Needed: 2,000 a year, two per robot, to join a catalogue wheel to a gearmotor shaft on a small indoor racer. All distances run outward from the gearbox face.

- Shaft: 3 mm, ending at 16.5 mm, with a flat from 7.5 mm to the end, 1 mm off the axis.
- Wheel: hexagon bore 12.85 mm across flats, in a boss from 8 to 16 mm. The boss is 19.6 mm in diameter, and an optical sensor reads the groove around it, which must stay open.
- Screw heads beside the shaft reach out to 3.6 mm.
- The wheel must come off for a new tyre without disturbing the hub's place on the shaft.
- Torque 39 mN m at most; 9.8 N across the wheel.
- Nothing may stand out beyond 28 mm.

The wheel's bore asks for a hexagon, so I turn the hub from aluminium 6061 bar and mill six flats 12.7 mm apart. Its corners are turned down to 14.2 mm.

A 15 mm flange, 1 mm thick, stops the wheel on the inside and leaves the sensor's groove open. Outside, a groove 11.5 mm in diameter and 1.1 mm wide takes a standard 12 mm retaining ring, 0.15 mm beyond the boss. Removing the ring frees the wheel and leaves the hub locked.

The 3 mm bore is 9.5 mm deep and then steps down to 2.4 mm. The shaft's end meets that step, which places the flange at 7 mm from the gearbox face without a gauge. An M3 set screw, 5 mm from the hub's inner end, presses on the middle of the shaft's flat. It sits below a hexagon face, so the fitted wheel covers it and it can't fall out.

The part in CadQuery (millimetres):

```python
"""Hub. z = 0 is its inner end, 7 mm out from the gearbox face, and z points outward."""

import math

import cadquery as cq

M3_TAP = 3
BOSS_W = 8
HEX_AF = 12.7
HUB_X, HUB_L, HUB_D, HUB_FLANGE_D, HUB_FLANGE_T, HUB_CHAMFER = 48.5, 12.4, 14.2, 15, 1, 0.3
HUB_STEP_D = 2.4  # the bore steps down, and the shaft's end stops on the step
HUB_END_D = 12
RING_GROOVE_D = 11.5
RING_GROOVE_W = 1.1
RING_PLAY = 0.15
WHEEL_Z = HUB_FLANGE_T + BOSS_W / 2  # along the hub
RING_Z = WHEEL_Z + BOSS_W / 2 + RING_PLAY
FACE_X = 41.5  # the gearbox's face; like HUB_X, the hub's inner end, it is measured from the robot's middle
SHAFT_D = 3
SHAFT_OUT = 16.5
HUB_BORE_L = FACE_X + SHAFT_OUT - HUB_X

hex_r = HEX_AF / 2 / math.cos(math.radians(30))
hex_points = [
    (hex_r * math.cos(math.radians(a)), hex_r * math.sin(math.radians(a)))
    for a in range(0, 360, 60)
]
hexagon = cq.Workplane("XY").polyline(hex_points).close().extrude(HUB_L)
end = cq.Workplane("XY").circle(HUB_END_D / 2).extrude(HUB_L)
flange = cq.Workplane("XY").circle(HUB_FLANGE_D / 2).extrude(HUB_FLANGE_T)
ring_groove = (
    cq.Workplane("XY")
    .workplane(offset=RING_Z)
    .circle(HUB_D)
    .circle(RING_GROOVE_D / 2)
    .extrude(RING_GROOVE_W)
)
step = cq.Workplane("XY").circle(HUB_STEP_D / 2).extrude(HUB_L)
bore = cq.Workplane("XY").circle(SHAFT_D / 2).extrude(HUB_BORE_L)
screw_hole = cq.Workplane("XZ").center(0, WHEEL_Z).circle(M3_TAP / 2).extrude(-HUB_D)

hub = (
    cq.Workplane("XY")
    .circle(HUB_D / 2)
    .extrude(RING_Z)
    .faces(">Z")
    .edges()
    .chamfer(HUB_CHAMFER)
    .intersect(hexagon)
    .union(end)
    .union(flange)
    .cut(ring_groove)
    .cut(step)
    .cut(bore)
    .faces("<Z or >Z")
    .edges()
    .chamfer(HUB_CHAMFER)
    .cut(screw_hole)
)

result = hub
```
